The mesh on the outside of a hip belt has an opening for a bracket, and the cut edge of the mesh will fray unless it is covered. Design the piece that covers it.

Datum: the belt's middle line, heights from the belt's own zero. The opening is 6 mm wide at its foot, at -34. It flares to 66 mm wide at -19 and runs up to +49, with 6 mm corner radii below and 12 mm above. A zip, 6 mm wide, crosses the foot of the opening with its centre at -34, and must run freely. Its sliders are 9 mm wide. The bracket inside is 54 mm wide and moves with the belt.

The piece is sewn on from outside and lies flat. The belt is washed often. 100 a year.

The edge needs cover all round but not across the zip, so the piece is an open frame. Its inner edge follows the opening exactly, and it is 5 mm wide, enough for a line of stitching into sound mesh.

It stops at -28, so that the zip's sliders pass below its ends. They are 9 mm wide and reach -29.5 at the middle of the back. But the zip follows the belt's lower edge, and 26 mm out, at the ends' outer corners, it has risen by 0.6 mm. A slider reaches -28.9 there, which leaves 0.9 mm of air. Ends at -30 would clear the zip itself, but the sliders would overlap them by up to 0.9 mm, and ends at -29 would hardly clear them. This is still to be tried on the belt. The bracket keeps 6 mm of air at each side.

It is cut in one piece from 0.5 mm cloth. Straight tape would have to be folded at four corners, and the folds would stand up beside the bracket. Cut to shape, it lies flat and goes on with one seam.

That seam leaves the frame's own edges raw, and plainly cut cloth would fray in the wash as the mesh does. So it is polyester, cut with a hot knife or a laser so that the edges fuse. The mesh's designer is asked for polyester or nylon too, with the whole opening cut the same way, because about 6.6 mm of its slanting edge stays bare at each side, between the zip and the frame's ends.

CAD program (build123d, mm):

```python
"""Window binding."""

import math
from build123d import *

HIP_TOP = 36
HIP_END = -26
HIP_HALF = 27
BELT_DROP = 6
FACING_T = 0.5
BINDING_W = 5
ZIP_W = 6
BELT_ROWS = [(0, -42, 62), (90, -37, 66), (150, -25, 73), (215, -14, 60), (260, -18, 46), (320, -36, 26), (385, -54, 6)]


def polar(radius, angle, centre=(0, 0)):
    return centre[0] + radius * math.cos(math.radians(angle)), centre[1] + radius * math.sin(math.radians(angle))


def bearing(a, b):
    return math.degrees(math.atan2(b[1] - a[1], b[0] - a[0]))


def belt(circles, grow=0):
    """The face inside a belt laid anticlockwise round (x, y, r) circles; it leaves those with a negative r outside."""
    circles = [(x, y, r + grow) for x, y, r in circles]
    pairs = list(zip(circles, circles[1:] + circles[:1]))
    ways = [bearing(a, b) + math.degrees(math.asin(max(-1, min(1, round((a[2] - b[2]) / math.dist(a[:2], b[:2]), 12))))) for a, b in pairs]
    edges = []
    for k, (a, b) in enumerate(pairs):
        turn = (ways[k] - ways[k - 1]) % 360 - 360 * (a[2] < 0)
        if a[2]:
            edges.append(Edge.make_three_point_arc(*(polar(a[2], ways[k - 1] - 90 + f * turn, a) for f in (0, 0.5, 1))))
        start, end = polar(a[2], ways[k] - 90, a), polar(b[2], ways[k] - 90, b)
        if math.dist(start, end) > 1e-4:
            edges.append(Edge.make_line(start, end))
    return Face(Wire(edges))


def corners(points):
    """The circles that round an anticlockwise polygon of (x, y, radius) corners."""
    circles = []
    for before, (x, y, r), after in zip(points[-1:] + points, points, points[1:] + points[:1]):
        way = bearing(before, (x, y))
        turn = (bearing((x, y), after) - way + 180) % 360 - 180
        r = math.copysign(r, turn)
        circles.append((*polar(r / math.cos(math.radians(turn / 2)), way + turn / 2 + 90, (x, y)), r))
    return circles


def rounded(points, grow=0):
    return belt(corners(points), grow)


def both_sides(half):
    return half + [(-x, *rest) for x, *rest in reversed(half)]


def slab(face, low, high, mode=Mode.ADD, plane=Plane.XY):
    """Extrudes an outline between two heights."""
    return extrude(plane.offset(low) * face, high - low, dir=plane.z_dir, mode=mode)


def hip_window(grow=0):
    """The opening round the bracket runs down to the zip, so that the unzipped belt comes off the bracket."""
    return rounded(both_sides([(3, BELT_ROWS[0][1] + BINDING_W + ZIP_W / 2, 0), (HIP_HALF + 6, HIP_END + BELT_DROP + 1, 6), (HIP_HALF + 6, HIP_TOP + BELT_DROP + 7, 12)]), grow)


with BuildPart() as binding:  # polyester, cut hot so that its edges fuse
    slab(hip_window(BINDING_W), 0, FACING_T)
    slab(hip_window(), 0, FACING_T, Mode.SUBTRACT)
    split(bisect_by=Plane.ZX.offset(BELT_ROWS[0][1] + BINDING_W + ZIP_W + 3))  # the zip's sliders, wider than the zip, pass below the ends

result = binding.part
```
